To push a dead cart, someone pulls a knob at the rear with up to 80 N, and this link draws the brake's lever back. From the lever's pin, with the brake on, a clevis offers an M6 thread 12 mm deep that starts 24 mm to the rear; the rear panel's outer face is 229 mm to the rear, with a 6.4 mm guide hole 42.5 mm to the right at the pin's height, and the knob, with 10 mm of M6 thread, should rest 4 mm clear of it. The pin travels 33 mm, and ten links are needed a year.

A straight link would cross the panel at a slant and shift 6 mm sideways over its 33 mm of travel, which the guide hole doesn't allow. So the rod is joggled: two 30° bends of 15 mm radius carry it across 42.5 mm, and both ends run straight back.

The rear straight is 96 mm long. Some 81 mm of it lies inside the panel, so the bend never reaches the guide.

It is 6 mm S355 rod, which takes M6 directly at both ends. The front thread is 20 mm long: 10 in the clevis, the rest for a jam nut and for setting the length.

Between its ends the rod strays about 16 mm from the straight line of pull. With the guide taking the side force, 80 N × 16 mm / 21 mm³ = 61 MPa.

The part in FreeCAD (millimetres):

```python
"""Release rod. Leads from the brake's lever to the knob on the rear panel; pulled out, it lets the cart be pushed.

The origin is in the middle of its front end, 14 mm behind the lever's pin; x runs to the cart's rear, y to its right and z up.
"""

import math
import FreeCAD as App
import Part
from FreeCAD import Vector

TYRE_D = 350
AXLE_Z = TYRE_D / 2
FRAME_REAR = -86
PANEL_T = 2
KNOB_Y = -120
INPUT_Y = 30
FINAL_MODULE, FINAL_TEETH = 1.25, (24, 96)
FIRST_MODULE, FIRST_TEETH, FIRST_SHIFT = 1, (12, 90), 0.25  # the shift is the pinion's
TRAIN_RISE = 10
LAY_REACH = FINAL_MODULE * sum(FINAL_TEETH) / 2
INPUT_REACH = LAY_REACH + FIRST_MODULE * (sum(FIRST_TEETH) / 2 + FIRST_SHIFT)
RELEASE_Z, RELEASE_T, RELEASE_R, RELEASE_SWING = 45, 5, 48, 20  # the lever on the brake's end, which swings each way from upright
RELEASE_ROD_D = 6
RELEASE_ROD_IN = 10
RELEASE_FEED = 50
RELEASE_JOG = 30
RELEASE_BEND_R = 15
CLEVIS_L = 24
KNOB_THREAD = 9
KNOB_OUT = 4


def polar(r, angle):
    return r * math.cos(math.radians(angle)), r * math.sin(math.radians(angle))


INPUT_AT = polar(INPUT_REACH, TRAIN_RISE)
RELEASE_AT = polar(RELEASE_R, 90 - RELEASE_SWING)
CLEVIS_AT = (INPUT_AT[0] + RELEASE_AT[0], -INPUT_Y - RELEASE_Z - RELEASE_T / 2, AXLE_Z + INPUT_AT[1] + RELEASE_AT[1])
RELEASE_ROD_X = CLEVIS_AT[0] - CLEVIS_L + RELEASE_ROD_IN  # its front end
RELEASE_ROD_L, RELEASE_OFFSET = RELEASE_ROD_X - FRAME_REAR + PANEL_T + KNOB_OUT + KNOB_THREAD, CLEVIS_AT[1] - KNOB_Y
RELEASE_SLANT = (RELEASE_OFFSET - 2 * (RELEASE_BEND_R - polar(RELEASE_BEND_R, RELEASE_JOG)[0])) / math.sin(math.radians(RELEASE_JOG))
RELEASE_TAIL = RELEASE_ROD_L - RELEASE_FEED - 2 * polar(RELEASE_BEND_R, RELEASE_JOG)[1] - polar(RELEASE_SLANT, RELEASE_JOG)[0]

end, heading = Vector(RELEASE_FEED, 0, 0), 0
path = [Part.LineSegment(Vector(0, 0, 0), end).toShape()]
for turn, long in ((RELEASE_JOG, RELEASE_SLANT), (-RELEASE_JOG, RELEASE_TAIL)):
    radius = math.copysign(RELEASE_BEND_R, turn)
    centre = end + Vector(*polar(radius, heading + 90), 0)
    middle = centre - Vector(*polar(radius, heading + 90 + turn / 2), 0)
    bend_end = centre - Vector(*polar(radius, heading + 90 + turn), 0)
    path.append(Part.Arc(end, middle, bend_end).toShape())
    heading += turn
    end = bend_end + Vector(*polar(long, heading), 0)
    path.append(Part.LineSegment(bend_end, end).toShape())

profile = Part.Wire([Part.makeCircle(RELEASE_ROD_D / 2, Vector(0, 0, 0), Vector(1, 0, 0))])
rod = Part.Wire(path).makePipeShell([profile], True, False)

result = rod
Part.show(result)
```
